- Job: carry two A or B V-belts and pass their torque to a split taper bushing.
- Datum: rim's mid-plane on the axis; front is positive.
- Belts: grooves centred at ±9.525 mm, 38 degrees, 15.875 mm wide at 196.85 mm diameter. An A belt's underside lies 12.2 mm deep.
- Bushing: QD, size SK; enters from the rear. Hand tight, the face of its 98.4 mm flange is at -18 mm, where the barrel is 71.42 mm across; it tapers 1 in 16 on the diameter and ends at +16.9 mm. It then draws forward by up to 2.8 mm.
- Screws: 5/16-18 on an 84.15 mm circle; three pass through, 120 degrees apart; three screw in from the rear, each 45 degrees anticlockwise from a plain one, seen from the front.
- Loads: 82 N m, 1,500 N belt pull, 36 N/mm² on the taper.
- Limits: 50 mm wide, 5.5 kg.
- Dry, dusty air; 1,750 rpm.
- 2,000 a year.

Taper pressure, not belt pull, sets the heaviest section. The part is one sand casting in grey iron, with grooves, bore and faces turned.

The hub is 116 mm across, which leaves 14 mm of iron across a section through a screw hole and a mean hoop stress of about 89 N/mm². Its front face is at +19.7 mm, so the barrel's end comes no further than flush at the full draw. The plain holes narrow from 9.5 to 8.73 mm towards the rear, where the bore is widest, and keep a 2.2 mm wall up to the broken edges of the mouth. The tapped holes keep 12.6 mm of thread at the rear.

A 12.7 mm solid web joins hub and rim. The recesses beside it hold the mass to about 4.7 kg, and have 3 degrees of draft and 3 mm fillets so that they can stay as cast.

The grooves are 15.875 mm deep, 3.7 mm clear of an A belt, with at least 8 mm of rim beneath.

The model, in CadQuery:

```python
"""Sheave."""

from math import radians, tan
import cadquery as cq

INCH = 25.4
OUTSIDE_D = 7.75 * INCH
FACE_WIDTH = 1.75 * INCH
GROOVES = 2
GROOVE_PITCH = 0.75 * INCH
GROOVE_WIDTH = 0.625 * INCH
GROOVE_DEPTH = 0.625 * INCH
GROOVE_ANGLE = 38
RIM_INSIDE_D = 150
RIM_INSIDE_CHAMFER = 3
RIM_CHAMFER = 0.8
EDGE_BREAK = 0.4
WEB = 0.5 * INCH  # centred in the rim
WEB_FILLET = 3
DRAFT = 3
HUB_D = 116
HUB_LENGTH = 1.25 * INCH  # the SK seat
HUB_SETBACK = 2.5  # behind the rim's front face
HUB_CHAMFER = 1.5  # as cast
BARREL_D = 71.42  # the bushing, under its flange
TAPER = 1 / 16  # on the diameter
STAND_OFF = 6  # flange to hub, hand tight; the screws draw it in to about 4.5
BORE_BREAK = 0.2  # at the small end
SCREW_CIRCLE = 84.15
SCREWS = 3
TAPPED_ANGLE = 45  # from each plain hole to its tapped neighbour
CLEARANCE_D = 11 / 32 * INCH  # spares the wall at the taper's large end
THREAD_D = 5 / 16 * INCH  # 5/16-18 UNC
RELIEF_D = 3 / 8 * INCH  # all six holes, from the front
RELIEF_DEPTH = 18  # leaves 1.6 diameters of thread
DRILL_POINT = 118
COUNTERSINK_D = 9.2  # leads into each hole from the rear
RIM_FACE = FACE_WIDTH / 2
HUB_FRONT = RIM_FACE - HUB_SETBACK
HUB_REAR = HUB_FRONT - HUB_LENGTH
BORE_LARGE_D = BARREL_D - STAND_OFF * TAPER
BORE_SMALL_D = BORE_LARGE_D - HUB_LENGTH * TAPER
HUB_ROOT_R = HUB_D / 2 + (HUB_FRONT - WEB / 2) * tan(radians(DRAFT))
RIM_ROOT_R = RIM_INSIDE_D / 2 - (RIM_FACE - WEB / 2) * tan(radians(DRAFT))


def recess(hub_z, rim_z):
    """Corners (r, z) of one drafted recess: from the hub's face, across the web, up to the rim's face."""
    web_z = WEB / 2 if rim_z > 0 else -WEB / 2
    lean = tan(radians(DRAFT))
    return [(HUB_ROOT_R - abs(hub_z - web_z) * lean, hub_z), (HUB_ROOT_R, web_z),
            (RIM_ROOT_R, web_z), (RIM_ROOT_R + abs(rim_z - web_z) * lean, rim_z)]


def circles(part, z):
    """The round edges at height z, smallest first."""
    return (
        part.edges("%CIRCLE")
        .filter(lambda e: abs(e.Center().z - z) < 0.01)
        .sort(lambda e: e.radius())
    )


# Hub with its taper bore, web and rim
sheave = (
    cq.Workplane("XZ")
    .polyline([
        (BORE_LARGE_D / 2, HUB_REAR), *recess(HUB_REAR, -RIM_FACE),
        (OUTSIDE_D / 2, -RIM_FACE), (OUTSIDE_D / 2, RIM_FACE),
        *reversed(recess(HUB_FRONT, RIM_FACE)), (BORE_SMALL_D / 2, HUB_FRONT),
    ])
    .close()
    .revolve(360, (0, 0, 0), (0, 1, 0))
)
sheave = circles(sheave, HUB_FRONT)[0].chamfer(BORE_BREAK)
sheave = circles(sheave, HUB_REAR)[0].chamfer(EDGE_BREAK)
for z in (HUB_FRONT, HUB_REAR):
    sheave = circles(sheave, z)[-1].chamfer(HUB_CHAMFER)
for side in (1, -1):
    sheave = circles(sheave, side * WEB / 2).fillet(WEB_FILLET)
    sheave = circles(sheave, side * RIM_FACE)[0].chamfer(RIM_INSIDE_CHAMFER)
    sheave = circles(sheave, side * RIM_FACE)[-1].chamfer(RIM_CHAMFER)

# V-grooves, their top edges broken
top = GROOVE_WIDTH / 2
bottom = top - GROOVE_DEPTH * tan(radians(GROOVE_ANGLE / 2))
for i in range(GROOVES):
    z = (i - (GROOVES - 1) / 2) * GROOVE_PITCH
    groove = (
        cq.Workplane("XZ")
        .polyline([
            (OUTSIDE_D / 2, z - top), (OUTSIDE_D / 2, z + top),
            (OUTSIDE_D / 2 - GROOVE_DEPTH, z + bottom), (OUTSIDE_D / 2 - GROOVE_DEPTH, z - bottom),
        ])
        .close()
        .revolve(360, (0, 0, 0), (0, 1, 0))
    )
    sheave = sheave.cut(groove)
sheave = (
    sheave.edges("%CIRCLE")
    .filter(lambda e: e.radius() > OUTSIDE_D / 2 - 0.01 and abs(e.Center().z) < RIM_FACE - 2 * RIM_CHAMFER)
    .chamfer(EDGE_BREAK)
)

# Plain holes for standard mounting, tapped ones for reverse mounting and jacking off
for d, start in ((CLEARANCE_D, 0), (THREAD_D, TAPPED_ANGLE)):
    sheave = (
        sheave.copyWorkplane(cq.Workplane("XY", origin=(0, 0, HUB_FRONT)))
        .polarArray(SCREW_CIRCLE / 2, start, 360, SCREWS)
        .hole(RELIEF_D, RELIEF_DEPTH)
        .copyWorkplane(cq.Workplane("XY", origin=(0, 0, HUB_FRONT - RELIEF_DEPTH)))
        .polarArray(SCREW_CIRCLE / 2, start, 360, SCREWS)
        .cskHole(d, RELIEF_D, DRILL_POINT)
    )
    sheave = circles(sheave, HUB_REAR)[:SCREWS].chamfer((COUNTERSINK_D - d) / 2)

result = sheave
```
